Each wing panel of a flooding drone needs an upright web that joins its ribs and takes the pull of the propeller. With x along the span from the middle of the drone, and y from the chord plane toward the belly, the web runs from the rib at x 300 to the one at x 819, swept back 15.3°, at 19% of the chord; between them it crosses ribs at x 474 and 650. All ribs are 1.5 thick, stand square to x, and have slots 2.2 wide, open to the belly, that end at y -1.2.

The outer surface lies about 49 from the chord plane at the inner end and 32 at the outer, under skins 1.0 thick. At x 453 a boom socket sits against the front face, held by M3 screws from behind at y ±26, and pulls forward with up to 93 N. Bays on both sides must drain. With one web a panel, 80 are needed each year.

The piece is flat and long, about 554 mm, so I rout it from 1.5 mm phenolic laminate. It follows both skins with room for the bond and tapers from about 97 to 62 mm deep.

Four slots open to the back and end at y 1.2. They meet the ribs' slots in a half lap, so the web drops in from the belly after the ribs are in place. Because of the sweep a slot needs 2.0 mm; I give it 2.2. The web runs 8 mm past its end ribs, measured along the span, so the last slots keep material on both sides.

Eight rounded windows drain the bays and save mass, leaving about 10 mm at each edge. A ninth would fall behind the boom; it is left out, so the two 3.4 mm screw holes sit in solid plate. Turned over, the same piece fits the other wing.

The model, in CadQuery:

```python
"""Main spar, drawn flat: x runs along the web from the middle of the drone, so a place on the span stands at its x / cos 15.3°; y points to the belly, z through the plate. The constants and functions for the wing's surface keep the drone's own axes: x along the span, z to the nose."""

import math
import cadquery as cq

SIDES = (1, -1)
GLUE = 0.12  # bond line
REACH = 200  # length of a cut that goes right through
TIP_X = 908
LE_ROOT, LE_TIP = 643, 338
TE_ROOT, TE_TIP = 51, 45
THICKNESS, CREST = 0.21, 0.3
SKIN = 1.0
LINING = SKIN + GLUE
PLATE = 1.5
BAY = (91, 818)
RIB_X = {"Root": 300, "Servo": 474, "Middle": 650, "Outer": BAY[1] + PLATE / 2}
RIB_RIM = 8
MAIN_SPAR_CHORD = 0.19
SPAR_OVERRUN = 8
ROOT_HALF_HEIGHT = 48.28  # of the web's inner end, where the wing blends into the pod
BOOM_X = 453
SOCKET_SCREW_Y = 26
CLEAR = {3: 3.4}


def leading(x):
    return LE_ROOT + (LE_TIP - LE_ROOT) * x / TIP_X


def trailing(x):
    return TE_ROOT + (TE_TIP - TE_ROOT) * x / TIP_X


def chord_point(x, share):
    return leading(x) - share * (leading(x) - trailing(x))


def crown(x):
    """Height over the chord plane at the crest, the level to which the flank climbs."""
    chord = leading(x) - trailing(x)
    u = CREST
    return 5 * THICKNESS * chord * (0.2969 * u ** 0.5 - 0.126 * u - 0.3516 * u ** 2 + 0.2843 * u ** 3 - 0.1015 * u ** 4)


def flank(u):
    """Share of the crown's height, from the outline (u = 0) to the shoulder (u = 1)."""
    return (1 - (1 - u) ** 2.33) ** 0.5


def height(x, z):
    """Half the thickness of the plain wing, ahead of the crest."""
    return crown(x) * flank((leading(x) - z) / (leading(x) - chord_point(x, CREST)))


def main_spar_z(x):
    return chord_point(x, MAIN_SPAR_CHORD)


SPAR_SWEEP = math.atan2(main_spar_z(0) - main_spar_z(TIP_X), TIP_X)
ribs = list(RIB_X.values())
slot = PLATE + 0.7

first, last = ribs[0] - SPAR_OVERRUN, ribs[-1] + SPAR_OVERRUN
stretch = 1 / math.cos(SPAR_SWEEP)

stations = [first + (last - first) * k / 8 for k in range(9)]
edge = [(first * stretch, ROOT_HALF_HEIGHT)]
edge += [(x * stretch, min(height(x, main_spar_z(x) + s * PLATE / 2) for s in SIDES) - LINING) for x in stations[1:]]
other_edge = [(u, -h) for u, h in reversed(edge)]

web = (
    cq.Workplane("XY")
    .moveTo(*edge[0])
    .spline(edge[1:], includeCurrent=True)
    .lineTo(*other_edge[0])
    .spline(other_edge[1:], includeCurrent=True)
    .close()
    .extrude(PLATE / 2, both=True)
)

rib_slots = (
    cq.Workplane("XY")
    .pushPoints([(x * stretch, 1.2 - REACH / 2) for x in ribs])
    .slot2D(REACH, slot, 90)
    .extrude(PLATE, both=True)
)
socket_holes = (
    cq.Workplane("XY")
    .pushPoints([(BOOM_X * stretch, s * SOCKET_SCREW_Y) for s in SIDES])
    .circle(CLEAR[3] / 2)
    .extrude(PLATE, both=True)
)
web = web.cut(rib_slots).cut(socket_holes)

for a, b in zip(ribs, ribs[1:]):
    for x in (a + (b - a) * k / 6 for k in (1, 3, 5)):
        if abs(x - BOOM_X) > 40:
            window = (
                cq.Workplane("XY", origin=(x * stretch, 0, 0))
                .box((b - a) / 3 - 14, 2 * (height(x, main_spar_z(x)) - RIB_RIM - 3), 2 * PLATE)
                .edges("|Z")
                .fillet(14)
            )
            web = web.cut(window)

result = web
```
